Two of these close on each other at a belt pulley's mid-plane and hold its bearings. Datums are the pulley's axis and that plane. The pulley is 93 mm over its flanges and 42 wide over its hub, and both belt runs leave the same way. A 6205 bearing (52 x 15) begins 21 from the plane. The pair stands on a plate 72 from the axis, toward the belt, with M8 screws 57 above and below the axis and 13 from the plane. On some, a gearbox sits on the outer face, 40 from the plane, with a 46 spigot and M8 screws at 100 x 114. The belt pulls with up to 3.4 kN, and the gearbox reacts with 150 Nm. Cardboard dust is about. Yearly: 384.

One drawing has to serve both sides, so the half is made to close on its own twin. Of the two joining holes, one is clear and one is threaded M6. Turned over, each meets its opposite.

It is milled from 6061 plate, 137 x 130 x 40, in three set-ups. Pocket and bearing seat are cut from the same side, which keeps them concentric. The pocket has a radius of 49, 2.5 more than the pulley's flanges, and opens toward the belt. The seat is 52.02 and 0.15 deeper than the bearing, so the outer ring can slide and the shaft isn't pinched.

The gearbox's four threads lie in the rim outside the pocket. At 150 Nm each screw sees 150 / (4 x 0.076) = 493 N. A 46 bore through the wall takes the gearbox's spigot.

The model, in build123d:

```python
"""Head half. Half of a pulley head, parted at z = 0; the belt leaves toward -x. Two alike close on each other."""

from build123d import *

CLEAR = {5: 5.5, 6: 6.6, 8: 9, 10: 11, 12: 13.5, 16: 17.5, 20: 22}  # ISO 273, medium
PITCH = {5: 0.8, 6: 1, 8: 1.25, 10: 1.5, 12: 1.75, 16: 2, 20: 2.5}
TAP_DRILL = {5: 4.2, 6: 5, 8: 6.8, 10: 8.5, 12: 10.2, 16: 14, 20: 17.5}
BEARING_SEAT = 52.02
BEARING_W = 15
END_FLOAT = 0.3
HEAD_NEAR, HEAD_FAR, HEAD_H, HEAD_T, POCKET_R, POCKET_DEPTH, SPIGOT_D = 72, 65, 130, 40, 49, 21, 46
HEAD_RIM, HEAD_FOOT_AT, HEAD_TIE, MOUNT_THREAD = 57, 13, (54, 32), 15
JOURNAL = POCKET_DEPTH + BEARING_W
FLANGE_130 = dict(side=130, pilot=110, circle=165, screw=8, shaft=24, mount=(100, 2 * HEAD_RIM))
X = Vector(1, 0, 0)
Z = Vector(0, 0, 1)
CUT = Mode.SUBTRACT


def at(origin, z=Z, x=None):
    """A place by its origin and the ways of its z and x."""
    return Plane(origin, x_dir=x, z_dir=z).location


def grid(size, centre=(0, 0)):
    return [(centre[0] + i * size[0] / 2, centre[1] + j * size[1] / 2) for i in (-1, 1) for j in (-1, 1)]


def level(points, z):
    return [(x, y, z) for x, y in points]


def block(xs, ys, zs, mode=Mode.ADD):
    """A box between two values on each axis; one number is a width about zero."""
    spans = [s if isinstance(s, tuple) else (-s / 2, s / 2) for s in (xs, ys, zs)]
    with Locations(tuple(sum(s) / 2 for s in spans)):
        Box(*(abs(b - a) for a, b in spans), mode=mode)


def boss(diameter, start, length, way=Z, mode=Mode.ADD):
    """A cylinder from a point, or from each of a list of points."""
    with Locations(*(at(p, way) for p in (start if isinstance(start, list) else [start]))):
        Cylinder(diameter / 2, length, align=(Align.CENTER, Align.CENTER, Align.MIN), mode=mode)


def drill(diameter, start, depth, way=Z):
    boss(diameter, start, depth, way, CUT)


def tap_blind(size, points, depth, way):
    """Blind threads: the tap drill goes three pitches further and ends in its point."""
    core, drilled = TAP_DRILL[size], depth + 3 * PITCH[size]
    drill(size, points, depth, way)
    drill(core, points, drilled, way)
    with Locations(*(at(Vector(p) + way * drilled, way) for p in points)):
        Cone(core / 2, 0, 0.3 * core, align=(Align.CENTER, Align.CENTER, Align.MIN), mode=CUT)


def panel(xs, ys, radius=0, mode=Mode.ADD):
    with Locations((sum(xs) / 2, sum(ys) / 2)):
        size = abs(xs[1] - xs[0]), abs(ys[1] - ys[0])
        RectangleRounded(*size, radius, mode=mode) if radius else Rectangle(*size, mode=mode)


with BuildPart() as half:
    block((-HEAD_NEAR, HEAD_FAR), HEAD_H, (-HEAD_T, 0))
    with BuildSketch():
        Circle(POCKET_R)
        panel((-HEAD_NEAR, 0), (-POCKET_R, POCKET_R))
    extrude(amount=-POCKET_DEPTH, mode=CUT)
    drill(BEARING_SEAT, (0, 0, 0), JOURNAL + END_FLOAT / 2, -Z)  # H7 seat of a 6205
    drill(SPIGOT_D, (0, 0, 0), HEAD_T, -Z)
    mouth = half.edges().filter_by(GeomType.CIRCLE).filter_by(lambda e: abs(e.radius - BEARING_SEAT / 2) < 0.01).sort_by(Axis.Z)[-1]
    chamfer(mouth, 0.5)
    drill(6, (HEAD_TIE[0], -HEAD_TIE[1], 0), HEAD_T, -Z)
    drill(CLEAR[6], (*HEAD_TIE, 0), HEAD_T, -Z)
    drill(11, [(HEAD_TIE[0], y, -HEAD_T) for y in (-HEAD_TIE[1], HEAD_TIE[1])], HEAD_T / 2)
    tap_blind(8, level(grid(FLANGE_130["mount"]), -HEAD_T), MOUNT_THREAD, Z)
    tap_blind(8, [(-HEAD_NEAR, y, -HEAD_FOOT_AT) for y in (-HEAD_RIM, HEAD_RIM)], 16, X)

result = half.part
```
